Design the gear housing that closes one end of a robot's brush head. Positions are (y from the front roller's axis, height from the floor); depth counts outward from the hood's end.

1. Hood end: y -20.8 to 58.3, from 13 up; its top rounds from 18 at the front to 38.2 at y 0, runs level to y 23 and slopes up to 51.5 at y 44; pilot holes in bosses at (-15, 35), (52, 46). A guard under the hood ends in the same plane; its top is at 13 in front and behind, and at 6 from y -7.7 to 43.2.
2. Roller gears at (0, 17.5), (35.5, 17.5) turn on 9 mm hubs, inner faces at depth 2.7.
3. Gears on 2 mm pins: (7.7, 28.9), (27.8, 28.9), faces at 2.4; (5.6, 48.9), face at 7.4. All large gears have a tip radius of 10.6.
4. Motor inside the hood's end plane: axis (18.9, 52.5), 10 mm boss, M2.5 holes 16 apart, on a line 105 degrees from y.
5. Lid at depth 12.6, with holes at (17.75, 7.5), (-7.5, 35), (35, 43). It steadies the outer ends of the pins and roller gears.
6. The rollers together take 0.05 N m at 1,000 rpm; one that jams takes up to 0.15 N m. Grease stays in.
7. Keep 4 mm above the floor.
8. 50,000 yearly.

One moulding holds every shaft, so the gear centres don't depend on assembly. It is a 2 mm plate that closes the hood, with a tub on it for gears and grease.

The roller gears' hubs run directly in 9.2 mm holes, which bosses lengthen to 2.55 mm. At 0.15 N m a tooth pushes with 0.15 / 0.0102 = 15 N, and what jams the roller pushes on its rim with 0.15 / 0.0175 = 9 N, so the bearing sees at most (15 + 9) / (9 x 2.55) = 1.05 MPa. Acetal takes that greased, with no separate bushes; ABS would wear.

The tub's outline is a taut belt round the gears. Its inside leaves 0.5 to 0.7 mm round the teeth, and its lowest point is 4.3 mm above the floor. The walls lean 1 degree and are 1.7 to 2.1 mm thick.

Bosses bring the three pin seats up to 0.15 mm from their gears. The seats are 1.97 mm wide, a light press on the pins. All features lie along the mould's pull, so the injection mould needs no slides.

The part in build123d (millimetres):

```python
"""Brush gear case. x is the brief's y, y the height above the floor, z the depth."""

import functools
from math import acos, atan2, cos, degrees, dist, radians, sin, sqrt
from build123d import *

def polar(r, angle, centre=(0, 0)):
    return (centre[0] + r * cos(radians(angle)), centre[1] + r * sin(radians(angle)))


DRAFT = 0.6
THIN = 2
ROOT = 1
SMALL_PILOT = 1.7
SMALL_CLEAR = 2.5
SMALL_BOSS = 4.6
MOTOR_CLEAR = 2.7
PLAY = 0.2
PUSH = 0.03
SIDES = (1, -1)
MODULE = 0.6
PINION_TEETH = 12
WHEEL_TEETH = 34
SHIFT = 0.3
FACE = 4
PINION_FACE = 5
GEAR_PIN = 2
END_PLAY = 0.15
GEAR_LENGTH = FACE + PINION_FACE
CENTRES = MODULE * (PINION_TEETH + WHEEL_TEETH) / 2
WHEEL_CENTRES = MODULE * (WHEEL_TEETH - 2 * SHIFT) + 0.05
BRUSH_MOTOR = (27.7, 38, 2.3, 11.9, 0, 16, 10)
HEAD_Y = (-20.8, 58.3)
HEAD_UNDER = 13
HOOD_REAR = 51.5
HOOD_WALL = 2.2
BRUSH_D = 35
BEATER_Y = 35.5
BRUSH_Z = BRUSH_D / 2
HOOD_ROOF = BRUSH_D + 1 + HOOD_WALL
ROLLERS = [(0, BRUSH_Z), (BEATER_Y, BRUSH_Z)]
STEP_GEARS = [(BEATER_Y / 2 + s * WHEEL_CENTRES / 2, BRUSH_Z + sqrt(CENTRES ** 2 - ((BEATER_Y - WHEEL_CENTRES) / 2) ** 2)) for s in (-1, 1)]
IDLER_AT = polar(WHEEL_CENTRES, 96, STEP_GEARS[0])
BRUSH_MOTOR_AT, BRUSH_MOTOR_TURN = polar(CENTRES, 15, IDLER_AT), 105
BRUSH_CASE_DEPTH, BRUSH_WHEELS_Z, SOCKET_GEAR_Z = 12.6, 11.4, 2.7
BRUSH_PIN_Z = 0.7
IDLER_PIN_Z = 4.7
BRUSH_LID_SCREWS = [(BEATER_Y / 2, 7.5), (-7.5, 35), (35, 43)]
END_SCREWS = [(-15, 35), (52, 46)]
GUARD_TOP = 6
GUARD_FLAT = (-7.7, 43.2)


def discs(d, *at):
    with BuildSketch() as s:
        with Locations(*(at or [(0, 0)])):
            Circle(d / 2)
    return s.sketch


def polygon(points, r=0):
    if sum(a[0] * b[1] - b[0] * a[1] for a, b in zip(points, [*points[1:], points[0]])) < 0:
        points = points[::-1]
    with BuildSketch() as s:
        Polygon(*points, align=None)
        if r:
            fillet(s.vertices(), r)
    return s.sketch


def outline(*steps):
    """A closed outline. A step is a corner, or a pair: a point on an arc and the arc's end."""
    edges, here = [], steps[0]
    for step in steps[1:]:
        arc = isinstance(step[0], tuple)
        edges.append(Edge.make_three_point_arc(here, *step) if arc else Edge.make_line(here, step))
        here = step[1] if arc else step
    if dist(here, steps[0]) > 1e-6:
        edges.append(Edge.make_line(here, steps[0]))
    face = Face(Wire(edges))
    return Sketch([face if face.normal_at().Z > 0 else -face])


def belt(*rounds):
    """The taut outline round circles (centre, radius), given anticlockwise."""
    ways = [degrees(atan2(b[1] - a[1], b[0] - a[0]) - acos((ra - rb) / dist(a, b))) for (a, ra), (b, rb) in zip(rounds, [*rounds[1:], rounds[0]])]
    steps = []
    for k, (centre, r) in enumerate(rounds):
        sweep = (ways[k] - ways[k - 1]) % 360
        steps += [polar(r, ways[k - 1], centre), (polar(r, ways[k - 1] + sweep / 2, centre), polar(r, ways[k], centre))]
    return outline(*steps)


def rounded(sketch, r, which=lambda corner: True):
    with BuildSketch() as s:
        add(sketch)
        fillet([v for v in s.vertices() if which(v)], r)
    return s.sketch


def faces_of(sketch):
    return [face for part in (sketch if isinstance(sketch, list) else [sketch]) for face in part.faces()]


def drawn(sketch, z0, z1, draft=DRAFT):
    """Prisms from the sketch at z0 that narrow by the draft toward z1."""
    prisms = []
    for face in faces_of(sketch):
        prism = Solid.extrude(face if face.normal_at().Z > 0 else -face, (0, 0, z1 - z0))
        if draft:
            walls = [f for f in prism.faces() if abs(f.normal_at().Z) < 0.5]
            prism = prism.draft(walls, Plane((0, 0, 0), z_dir=(0, 0, z1 - z0)), draft)
        prisms.append(prism.moved(Pos(0, 0, z0)))
    return prisms


def pad(sketch, z0, z1, draft=DRAFT, on=Plane.XY, mode=Mode.ADD):
    add([on.location * prism for prism in drawn(sketch, z0, z1, draft)], mode=mode)


def pocket(sketch, z0, z1, draft=DRAFT, on=Plane.XY):
    pad(sketch, z0, z1, draft, on, Mode.SUBTRACT)


def level(shape, z):
    """The edges that lie at this height."""
    return [e for e in shape.edges() if all(abs((e @ t).Z - z) < 1e-4 for t in (0, 0.5, 1))]


def blunt(solid, z, r):
    return solid.fillet(r, level(solid, z))


def hollow(sketch, z0, z1, r=ROOT, draft=DRAFT):
    """Pockets whose floors are rounded into their walls."""
    add([blunt(prism, z1, r) for prism in drawn(sketch, z0, z1, draft)], mode=Mode.SUBTRACT)


def holes(d, at, z0, z1, on=Plane.XY):
    pocket(discs(d, *at), z0, z1, 0, on)


def pilots(d, at, mouth, floor):
    """Cored holes for tapping screws."""
    pocket(discs(d + 0.06 * (abs(floor - mouth) > 8), *at), mouth, floor, DRAFT * (abs(floor - mouth) > 3))


def pin_seat(d, at, mouth, floor, back):
    """A blind, chamfered seat for a pin's end; a long boss is cored from behind."""
    way, r = (1 if mouth > floor else -1), d / 2
    add(spun([(0, mouth), (r + 0.2, mouth), (r, mouth - way * 0.2), (r, floor), (0, floor)], at=at), mode=Mode.SUBTRACT)
    if abs(floor - back) > 3:
        pocket(discs(2.4, at), back, floor - way * 1.2)


def spun(profile, start=0, end=360, at=(0, 0)):
    """A profile of (radius, height) revolved about an upright axis."""
    face = (polygon(profile) if isinstance(profile, list) else profile).face()
    return Pos(*at) * Rot(0, 0, start) * Solid.revolve(Plane.XZ * face, end - start, Axis.Z)


def piece(make):
    return functools.cache(make)


def motor_holes(size, turn=90, at=(0, 0)):
    return [polar(s * size[5] / 2, turn, at) for s in SIDES]


def motor_seat(size, z0, z1, turn=90, at=(0, 0)):
    holes(size[6] + 0.15, [at], z0, z1)
    holes(MOTOR_CLEAR, motor_holes(size, turn, at), z0, z1)


def guard_top():
    """The guard's upper face, from front to rear."""
    (y0, y1), (a, b) = HEAD_Y, GUARD_FLAT
    return [(y0, HEAD_UNDER), (y0 + 2.6, HEAD_UNDER), (a, GUARD_TOP), (b, GUARD_TOP), (y1 - 2.7, HEAD_UNDER), (y1 - 0.1, HEAD_UNDER)]


def head_end():
    (y0, y1), top = HEAD_Y, HOOD_REAR - 0.5
    return rounded(polygon([*guard_top(), (y1 - 0.5, top), (12, top), (0, HOOD_ROOF + 1), (y0 + 0.3, HOOD_ROOF + 1)]), 2, lambda v: v.Y > HOOD_ROOF)


def brush_tub(inset=0):
    r = 13.2 - inset
    return belt((ROLLERS[0], r), (ROLLERS[1], r), (BRUSH_MOTOR_AT, r + 0.4), (IDLER_AT, r))


@piece
def make_brush_gear_case():
    with BuildPart() as p:
        pad(head_end() + brush_tub(), 0, THIN, 0)
        pad([brush_tub(), discs(SMALL_BOSS + 0.6, *BRUSH_LID_SCREWS)], THIN, BRUSH_CASE_DEPTH, 1)
        hollow(brush_tub(1.9), BRUSH_CASE_DEPTH, THIN, 0.9, 1)
        pad(discs(SMALL_BOSS + 0.2, *BRUSH_LID_SCREWS), THIN, BRUSH_CASE_DEPTH)
        pilots(SMALL_PILOT, BRUSH_LID_SCREWS, BRUSH_CASE_DEPTH, THIN)
        pad(discs(5, *STEP_GEARS), THIN, BRUSH_WHEELS_Z - GEAR_LENGTH - END_PLAY, 0)
        pad(discs(5, IDLER_AT), THIN, BRUSH_WHEELS_Z - FACE - END_PLAY)
        for at in STEP_GEARS:
            pin_seat(GEAR_PIN - PUSH, at, BRUSH_WHEELS_Z - GEAR_LENGTH - END_PLAY, BRUSH_PIN_Z, 0)
        pin_seat(GEAR_PIN - PUSH, IDLER_AT, BRUSH_WHEELS_Z - FACE - END_PLAY, IDLER_PIN_Z, 0)
        pad(discs(12, *ROLLERS), THIN, SOCKET_GEAR_Z - END_PLAY, 0)
        holes(9 + PLAY, ROLLERS, 0, SOCKET_GEAR_Z)
        motor_seat(BRUSH_MOTOR, 0, THIN, BRUSH_MOTOR_TURN, BRUSH_MOTOR_AT)
        holes(SMALL_CLEAR, END_SCREWS, 0, THIN)
    return p.part


result = make_brush_gear_case()
```
